This plate is the base of the moving carriage in a cable-stripping machine. Datum: x = 0 under the spindle, y = 0 at the headstock's front, y rearward.

Below it:
- four guide risers, 44 x 50 mm, centred at x = ±90, y = 30 and 280
- the screw's nut housing, x = ±28, y = 110 to 150; screw axis 36 mm below the plate

On it:
- headstock, 100 x 110 mm, spindle 115 mm up
- a 20 mm wide rail on x = 0, y = 112 to 250; its slide comes forward to y = 133, 4.6 mm above the plate
- drive bracket, x = 57 to 123, y = 40 to 138
- motor bracket, 84 mm wide about x = -117, y = 98 to 162
- stop post, x = ±38, y = 252 to 264
- drag chain's carrier, x = 42 to 125, y = 214 to 238, two M5 screws at x = 52 and 68, y = 226
- sensor bracket, x = -52 to -31, y = 207 to 245, two M4 screws at x = -45, y = 213 and 239
- two cable tie mounts, one M4 screw each, at x = -50 and 58, y = 293.5

Headstock and rail must return to their places after removal. Cable pull: 1000 N forward along the spindle. A drag chain runs at x = 127, a hood at x = -178. 150 a year.

Everything on the carriage is aligned from this plate, so it is one flat piece of 6061, 270 x 315 x 15 mm, faced on both sides. It weighs 270 x 315 x 15 mm³ x 2.7 g/cm³ = 3.4 kg, about a third of steel, and it has to be moved at every stroke.

The pull acts 166 mm above the screw: 1000 N x 166/250 mm = 660 N up or down on each pair of risers.

Screw heads are sunk where something lies or passes above them. The drive bracket covers two of the right front riser's M5 screws. The rail's slide passes over the nut housing's rear M6 screws with 4.6 mm of room, and their heads are 6 mm high. The headstock is held from below by four M8 screws; sunk 8.5 mm, they leave 6.5 mm of plate under each head.

Two pressed dowels locate the headstock, and the rail is pushed against two more. The left edge reaches x = -146 to take the motor bracket's outer screw at -136.

CAD program (build123d, mm):

```python
"""Carriage plate, its underside on z = 0. The headstock's front is at y = 410 here: take off 410 for the brief's y."""

import math
from build123d import *

CLEAR = {3: 3.4, 4: 4.5, 5: 5.5, 6: 6.6, 8: 9}
COUNTERBORE = {4: 8, 5: 10, 6: 11, 8: 15}
SUNK = {m: m + 0.5 for m in COUNTERBORE}  # depth of a counterbore
PRESSED = {d: round(d - 0.03, 2) for d in (6, 8, 10)}  # reamed holes that grip an m6 pin
TIE_EAR = 13.5
RAIL_X = 90
RAIL_PITCH = 60
RAIL_W = 20
BLOCK_HOLES = (32, 36)
BLOCK_SS = (440, 690)
RISER_SINK = 7
NUT_S0 = 520
NUT_S1 = 560
DRIVE_FEET = [(s * 26, z) for s in (-1, 1) for z in (-42, -80)]
SENSOR_FEET = [(-22, -13), (-22, 13)]
PLATE_X0, PLATE_X1, PLATE_S0, PLATE_S1, PLATE_T = -146, 124, 405, 720, 15
NUT_HOUSING_SCREWS = [(s * 20, y) for s in (-1, 1) for y in (NUT_S0 + 8, NUT_S1 - 8)]
STOCK_S0 = 410
STOCK_S1 = 520
STOCK_SCREWS = [(s * 36, y) for s in (-1, 1) for y in (STOCK_S0 + 15, STOCK_S1 - 15)]
STOCK_DOWELS = [(s * 36, (STOCK_S0 + STOCK_S1) / 2) for s in (-1, 1)]
BELT_CENTRES = 134.54
SPIN_DROP, SPIN_MOTOR_S = 66, 508
SPIN_X = -math.sqrt(BELT_CENTRES**2 - SPIN_DROP**2)
SPIN_FEET = [(s * 19, 52) for s in (-1, 1)]
DEPTH_X = 90
DEPTH_SHOULDER_S = 551
YOKE_S0 = 604
YOKE_S1 = 628
DEPTH_RAIL_L, DEPTH_DOWEL = 138, 51
YOKE_S = (YOKE_S0 + YOKE_S1) / 2
POST_S0 = 662
POST_S1 = 674
DEPTH_RAIL_S = (STOCK_S1 + POST_S0) / 2
PLATE_TIE_XS = (58, -50)
PLATE_TIE_S = 690
DEPTH_HOME = (-23, YOKE_S + 20)
CARRIER_S = 636
CARRIER_XS = (52, 68)
UP = (0, 0, 1)
DOWN = (0, 0, -1)
BACK = (0, 1, 0)
RIGHT = (1, 0, 0)
ON = (Align.CENTER, Align.CENTER, Align.MIN)
SIDES = (-1, 1)


def facing(at, way, x=None):
    """A place whose z axis looks along way."""
    way = Vector(way).normalized()
    x = Vector(x or (BACK if abs(way.X) > 0.9 else RIGHT))
    return Plane(at, x_dir=x - way * x.dot(way), z_dir=way).location


def grid(across, along, at=(0, 0)):
    return [(at[0] + a * across / 2, at[1] + b * along / 2) for a in SIDES for b in SIDES]


def row(length):
    """Screw places along a profile rail."""
    count = int((length - 14) // RAIL_PITCH) + 1
    return [(k - (count - 1) / 2) * RAIL_PITCH for k in range(count)]


def outline(*corners):
    """A sketch through corners (u, v), or (u, v, radius) where they are rounded."""
    with BuildSketch() as sketch:
        Polygon(*[c[:2] for c in corners], align=None)
        for u, v, radius in (c for c in corners if len(c) > 2):
            fillet(sketch.vertices().sort_by_distance((u, v, 0))[0], radius)
    return sketch.sketch


def prism(sketch, axis, start, end, mode=Mode.ADD):
    """Extrudes a sketch along x (drawn in y, z), y (drawn in x, z) or z."""
    plane, way = {"x": (Plane.YZ.offset(start), RIGHT), "y": (Plane.XZ.offset(-start), BACK), "z": (Plane.XY.offset(start), UP)}[axis]
    extrude(plane * sketch, amount=end - start, dir=way, mode=mode)


def rounds(points, way, d, length, mode=Mode.ADD):
    with Locations(*[facing(p, way) for p in points]):
        Cylinder(d / 2, length, align=ON, mode=mode)


def holes(points, way, d, depth):
    rounds(points, way, d, depth, Mode.SUBTRACT)


def counterbored(points, way, m, depth, sink=None):
    holes(points, way, CLEAR[m], depth)
    holes(points, way, COUNTERBORE[m], sink or SUNK[m])


def window(u0, u1, v0, v1, *radius):
    return outline((u0, v0, *radius), (u1, v0, *radius), (u1, v1, *radius), (u0, v1, *radius))


def level(points, z):
    return [(x, y, z) for x, y in points]


BLOCKS = [(s * RAIL_X, y) for s in SIDES for y in BLOCK_SS]
RISER_SCREWS = [p for at in BLOCKS for p in grid(*BLOCK_HOLES, at)]
RAIL_DOWELS = [(RAIL_W / 2 + 4, DEPTH_RAIL_S + s * DEPTH_DOWEL) for s in SIDES]  # the depth rail is pushed against them
POST_SCREWS = [(s * 31, (POST_S0 + POST_S1) / 2) for s in SIDES]

with BuildPart() as plate:
    prism(window(PLATE_X0, PLATE_X1, PLATE_S0, PLATE_S1, 5), "z", 0, PLATE_T)
    counterbored(level(RISER_SCREWS, PLATE_T), DOWN, 5, PLATE_T, RISER_SINK)
    counterbored(level(NUT_HOUSING_SCREWS, PLATE_T), DOWN, 6, PLATE_T)
    counterbored(level(STOCK_SCREWS, 0), UP, 8, PLATE_T)
    holes(level(POST_SCREWS, 0), UP, 6, PLATE_T)
    holes(level(STOCK_DOWELS + RAIL_DOWELS, 0), UP, PRESSED[8], PLATE_T)
    holes([(DEPTH_X + x, DEPTH_SHOULDER_S + z, 0) for x, z in DRIVE_FEET] + [(SPIN_X + x, SPIN_MOTOR_S + y, 0) for x, y in SPIN_FEET], UP, 6, PLATE_T)
    holes([(0, DEPTH_RAIL_S + y, 0) for y in row(DEPTH_RAIL_L)] + [(x, CARRIER_S, 0) for x in CARRIER_XS], UP, 5, PLATE_T)
    holes([(DEPTH_HOME[0] + x, DEPTH_HOME[1] + y, 0) for x, y in SENSOR_FEET] + [(x, PLATE_TIE_S + TIE_EAR, 0) for x in PLATE_TIE_XS], UP, 4, PLATE_T)

result = plate.part
```
